- Links a pallet carriage to its drive: a sprung tow pin pulls on this part. Datum: carriage centre; z = 0 on its top face.
- Carriage: edge at y = 44; two 4 mm m6 dowels, each in position within a zone of 0.02, at x = ±12.5 and two M5 threads at x = ±5.5, all at y = 38.5. Plates must swap between carriages without fitting.
- Tow pin: upright, 14.9 across, 11 over its flats, centred at x = 0, y = 65. It slides along x on a 4 x 50 hardened rod at z = 5, between two urethane springs, each 10 in diameter and 15 long as fitted.
- The pallet turns above, underside at z = 11; its pivot hub, 56 across, reaches down to z = 2 round the carriage centre. M5 heads are 5 high. Nuts 17 across stand at x = ±26, y = 28.
- Pull along x: up to 1.6 kN in a jam, which this part must survive.
- 180 a year.

Pin and springs need 11 + 2 x 15 = 41 mm along the pull, so I mill a window 41 x 15 in a steel plate. Its sides guide the pin with 0.1 mm of play. The plate is 10 mm thick, like the springs, and ends 1 mm under the pallet. Over the carriage it is cut to 5 mm, so the M5 heads also stop 1 mm short.

The rod is pressed through both end walls. These are 4.5 mm thick; in a jam 1.6 kN bends one over 15 mm with FL/8 = 3 N m, about 150 MPa beside the rod's hole. C45 stands that.

The pull acts 26.5 mm from the dowels, so each takes about 1.9 kN in a jam, or 94 MPa on the 5 mm plate. Their holes are reamed 4.06 and held in position within 0.02. The carriage's dowels may stray as much, so the two spacings can differ by 0.04. Over dowels of up to 4.012, holes of 4.03 would give only 0.018, and some plates wouldn't go onto some carriages; 4.06 gives 0.048. Beside the springs' travel that play is nothing.

The part in build123d (millimetres):

```python
"""Tow plate."""

from build123d import *

CAR_W = 88
TAB_W = 34
TAB_T = 5
TAB_R = 3
TAB_ROOT = 31
TAB_ROW = 38.5
TAB_HOLES = 11
TAB_DOWEL_SPAN = 25
TAB_SLIP = 4.06  # goes over any carriage's dowels, though the spacings may differ by 0.04
TOW_Y, TOW_L, TOW_W, TOW_T, WINDOW_R, FLAG_W, FLAG_TIP = 65, 50, 24, 10, 2.5, 20, 106
TOW_PIN = 15
TOW_FLATS = 11
TOW_ROD = 4
SPRING_FITTED = 15
WINDOW_L, TOW_ROD_Z = TOW_FLATS + 2 * SPRING_FITTED, TOW_T / 2
SCREW_HOLES = {4: (4.5, 8, 4.5), 5: (5.5, 10, 5.5), 6: (6.6, 11, 6.5), 8: (9, 15, 8.5), 10: (11, 18, 10.5)}
LEAD_IN = 0.5
BORE_PRESS = 0.02
X = Vector(1, 0, 0)
UNDER = (Align.CENTER, Align.CENTER, Align.MAX)


def pair(span):
    return (-span / 2, span / 2)


def both_sides(half):
    return half + [(-x, y) for x, y in reversed(half)]


def facing(at, z_dir, x_dir=None):
    return Plane(origin=at, x_dir=x_dir, z_dir=z_dir).location


def outline(points, plane=Plane.XY, radius=0):
    turning = sum(a[0] * b[1] - a[1] * b[0] for a, b in zip(points, points[1:] + points[:1]))
    with BuildSketch(plane) as sketch:
        Polygon(*(points if turning > 0 else points[::-1]), align=None)
        if radius:
            fillet(sketch.vertices(), radius)
    return sketch.sketch


def block(xs, ys, zs, mode=Mode.ADD):
    with Locations((sum(xs) / 2, sum(ys) / 2, sum(zs) / 2)):
        Box(xs[1] - xs[0], ys[1] - ys[0], zs[1] - zs[0], mode=mode)


def on_top(points, z):
    return [Pos(x, y, z) for x, y in points]


def drilled(mouths, diameter, depth):
    with Locations(*mouths):
        Cylinder(diameter / 2, depth, align=UNDER, mode=Mode.SUBTRACT)


TAB_SCREWS, TAB_DOWELS = ([(x, TAB_ROW) for x in pair(span)] for span in (TAB_HOLES, TAB_DOWEL_SPAN))


def tab_holes():
    drilled(on_top(TAB_SCREWS, TAB_T), SCREW_HOLES[5][0], TAB_T)
    drilled(on_top(TAB_DOWELS, TAB_T), TAB_SLIP, TAB_T)


TOW_IN, TOW_OUT = TOW_Y - TOW_W / 2, TOW_Y + TOW_W / 2
ROD_MOUTH = facing((TOW_L / 2, TOW_Y, TOW_ROD_Z), X)


def tow_blank(flag):
    half = [(TAB_W / 2, TAB_ROOT), (TAB_W / 2, TOW_IN), (TOW_L / 2, TOW_IN), (TOW_L / 2, TOW_OUT)] + [(FLAG_W / 2, TOW_OUT), (FLAG_W / 2, FLAG_TIP)] * flag
    with BuildPart() as blank:
        extrude(outline(both_sides(half), radius=TAB_R + LEAD_IN), amount=TOW_T)
    return blank.part


def tow_window():
    with BuildSketch() as window:
        with Locations((0, TOW_Y)):
            RectangleRounded(WINDOW_L, TOW_PIN, WINDOW_R)
    return window.sketch


flag = False

with BuildPart() as part:
    add(tow_blank(flag))
    block(pair(TOW_L), (TAB_ROOT, CAR_W / 2), (TAB_T, TOW_T), Mode.SUBTRACT)  # the screws' heads stay under the pallet
    extrude(tow_window(), amount=TOW_T, mode=Mode.SUBTRACT)
    drilled([ROD_MOUTH], TOW_ROD - BORE_PRESS, TOW_L)
    tab_holes()

result = part.part
```
